- Job: stiffens a rover's hull wall where the bearing housing of a rocking wheel unit is bolted on.
- Datum: the pivot axis, square to the wall. The wall is 4 mm aluminium 5052 with a 110 mm hole on the axis.
- The housing's barrel is 108 mm across and passes through from inside. Its flange is 156 mm across and 14 mm thick, with eight 9 mm holes on a 136 mm circle, the first 22.5° from horizontal. The flange may stand up to 15 mm off the wall.
- Two upright bulkheads stand 80 mm to each side of the axis, from 20 mm below it upward.
- Load in a hard landing: 7.6 kN upward, 300 mm outboard of the flange.
- Outdoors, inside a closed hull.
- 20 a year.

The landing load puts 7.6 × 0.3 = 2.28 kN·m on the flange. Spread over eight screws on 136 mm, the worst one pulls 4 × 2.28 / (8 × 0.136) = 8.4 kN. Threads in the 4 mm wall alone would see about 110 MPa of shear, which is where 5052 yields in shear.

I use a 12 mm plate of 5052, which welds to the wall. M8 screws get about 11 mm of thread, at roughly 40 MPa of shear. The threads are cut right through before welding, because the wall then closes the holes from behind and a tap that stops there leaves less than 11 mm of full thread. The flange's 9 mm holes leave 0.5 mm a side for what the heat moves.

The plate is 160 mm wide, so it fills the space between the bulkheads and can be welded to both. The flange comes within 2 mm of them at the axis, so these welds start 25 mm above it, where the gap is 6 mm. It is 200 mm tall, which carries the load 22 mm past the flange above and below. The 108.4 mm bore centres the barrel with 0.2 mm a side, since the hole in the wall is wider. The outline and all holes are one laser cut.

CAD program (build123d, mm):

```python
"""Pivot doubler."""

import math
from functools import cache
from build123d import *

PAD_T = 12
BARREL_D = 108
BARREL_PCD = 136
BULKHEAD_X = 80


def polar(r, angle, centre=(0, 0)):
    return (centre[0] + r * math.cos(math.radians(angle)), centre[1] + r * math.sin(math.radians(angle)))


def ring(n, pcd, start=0, centre=(0, 0)):
    return [polar(pcd / 2, start + 360 * k / n, centre) for k in range(n)]


def pierce(points, d):
    with Locations(*points):
        Circle(d / 2, mode=Mode.SUBTRACT)


@cache
def make_pivot_doubler():
    with BuildPart() as part:
        with BuildSketch():
            RectangleRounded(2 * BULKHEAD_X, 200, 10)
            pierce([(0, 0)], BARREL_D + 0.4)
            pierce(ring(8, BARREL_PCD, 22.5), 8)
        extrude(amount=PAD_T)
    return part.part


result = make_pivot_doubler()
```
